A shaker's accessory tray is lifted off for every cleaning, without tools, yet must not rattle while it runs. Four pins on the moving table locate it, at the corners of a 290 mm square. That makes 4,000 pins a year.

Measure from the table's top face. The table is 2.5 mm aluminium with a 5.5 mm hole under each pin, reached from below. The tray is 1.5 mm stainless sheet with a 13.4 mm hole over each pin, and its underside must rest 13.5 mm up. Nothing but its weight holds it down.

Tray and accessories weigh 2.35 kg and carry up to 8 kg. The table moves in a 10 mm circle at up to 500 rpm, which gives 13.7 m/s², so the pins together take 10.35 × 13.7 = 142 N sideways. They are wiped with water and 70% ethanol and stay on the table when the tray is steamed.

A plain pin needs play to let the tray off, and that play would rattle. This pin has a taper instead, from 18 to 13 mm over 10 mm of height. The tray's 13.4 mm hole settles on it without play, 13.5 mm above the table. All four holes do so only if the pins stand at the tray's own pitch, so their screws are tightened with a tray on the tapers. The table's 5.5 mm holes let each M5 screw shift 0.25 mm any way for this.

The taper must not let the tray climb. Its side slopes 1 in 4, so even without friction 142 N sideways lifts with only 142 × 0.25 = 35 N, against a weight of 101 N.

Above the taper a 13 mm stem with a rounded end guides the hole down. The pin is 22 mm high in all.

It is turned from acetal, which slides well on steel and stands water and ethanol. If one pin took the whole load, it would tip over the edge of its 18 mm foot and pull on its screw with 142 × 13.5 / 9 = 213 N. A thread cut in acetal strips easily, so a 6.4 mm hole, 10 mm deep, takes a brass M5 heat-set insert for a screw from below. A 6 mm hole would be 0.4 mm too tight for common inserts of this thread.

CAD program (FreeCAD, mm):

```python
"""Tray pin."""

import FreeCAD as App
import Part
from FreeCAD import Vector

TABLE_Z = 138
TRAY_T = 1.5
TRAY_Z = 153
PIN_D = 13
PIN_H = 22
PIN_HOLE = 13.4
PIN_FOOT_D, PIN_CONE = 18, 10  # the tray's holes seat without play on a taper of 1 in 2
PIN_FOOT_H = TRAY_Z - TRAY_T - TABLE_Z - PIN_CONE * (PIN_FOOT_D - PIN_HOLE) / (PIN_FOOT_D - PIN_D)
INSERT_D = 6.4  # hole for a common M5 heat-set insert
INSERT_HOLE = 10

foot = Part.makeCylinder(PIN_FOOT_D / 2, PIN_FOOT_H)
cone = Part.makeCone(PIN_FOOT_D / 2, PIN_D / 2, PIN_CONE, Vector(0, 0, PIN_FOOT_H))
pin_z = PIN_FOOT_H + PIN_CONE
pin = Part.makeCylinder(PIN_D / 2, PIN_H - pin_z, Vector(0, 0, pin_z))
part = foot.multiFuse([cone, pin]).removeSplitter()

top = [e for e in part.Edges if e.CenterOfMass.z > PIN_H - 0.01]
part = part.makeFillet(1, top)
part = part.cut(Part.makeCylinder(INSERT_D / 2, INSERT_HOLE))

result = part
Part.show(result)
```
